Where a robot's forearm is screwed to its elbow, twelve countersunk screw heads and a pin end lie in an open groove. Close that groove against dust, splashes and oily hands.

The groove's floor is 87 mm across, and the screw heads lie 0.25 mm below it. It is 10.5 mm wide, between two shoulders 90 mm across. One belongs to the elbow and the other to the forearm, and the seam between the two parts lies inside the groove. Over a short arc the elbow's shoulder runs up into a fillet, and stands up to 2 mm higher. Nothing turns here: the joint is fixed.

The cover should be flush with the shoulders and must come off by hand, without tools, whenever the screws are to be reached. During assembly it waits on the 75 mm forearm tube and then has to pass a 90 mm collar. It carries no load beyond its own grip. Expect 5 to 40 °C; 3,000 a year.

An endless rubber ring needs no fastener and can be peeled off with the fingers. NBR withstands oil, and the ring is moulded in one piece, so there is no joint to leak.

Its bore is 82 mm for the 87 mm floor, a stretch of 5 mm, or 6%. A moulded bore of this size varies by about 0.5 mm either way, and at 40 °C rubber outgrows the metal by a further 0.2 mm or so. A bore of 86.7 mm, only 0.3 mm under the floor, could therefore lose its stretch and its grip; this one keeps at least 4.3 mm. To pass the 90 mm collar it stretches by 90 / 82, or 10%, which is still easy by hand. The outside is 85 mm when free, and stretched on it lies within 0.1 mm of the 90 mm shoulders.

The sealing is done at the edges. At the bore the ring is 11 mm wide when free, for a 10.5 mm groove. Toward the outside the edges slope away, to 8 mm wide. Only the inner 0.8 mm of the 1.5 mm wall therefore bears on each shoulder. That is still too stiff to give way easily: a strip so thin bows at about 2%. At 11.2 mm wide and barely stretched, the band would be squeezed by 0.7 mm in all, or 6%, and would bulge out of the groove by about 1 mm.

Stretched on by 6%, the band is 1.5 mm thick and 10.7 mm wide, and each edge is pressed back by only 0.1 mm, a squeeze of 1.7% in all. If it is moulded 0.2 mm too wide, that doubles, to 3.5% in all, and only its tension keeps it from bowing. In rubber of 5 MPa the edges then push with 0.25 N per mm, 0.3 mm below the middle of the wall, which bends the band outward with 0.08 N mm per mm. The tension presses it on the floor with 0.01 MPa, which over the 10.5 mm width holds against 0.14 N mm per mm, so it lies flush. Moulded 0.2 mm too narrow, it still fills the groove to within 0.02 mm.

The model, in OpenSCAD, which shows the band free, as it is moulded:

```openscad
// Elbow band.

$fn = 240;

// rubber, free
seal_fit = 2.5;  // how much smaller the bore is than the groove's floor, a side
seal_lip = [1.5, 0.25];  // a lip's length, and how far it reaches past the groove's edge (stretched on, the band narrows, and 0.1 of this is left)
band_wall = 1.5;
elbow_port_r = 45;
elbow_port_band = 10.5;

radius = elbow_port_r;
width = elbow_port_band;

bore = radius - band_wall - seal_fit;
lip = seal_lip[0];
over = seal_lip[1];
edge = [
    [bore + band_wall, width / 2 + over - lip],
    [bore + 0.8, width / 2 + over],
    [bore, width / 2 + over]
];

// A half section of [radius, height] points, revolved about z.
module turned(points) {
    rotate_extrude()
        polygon(points);
}

turned([
    each edge,
    for (i = [len(edge) - 1 : -1 : 0]) [edge[i][0], -edge[i][1]]
]);
```
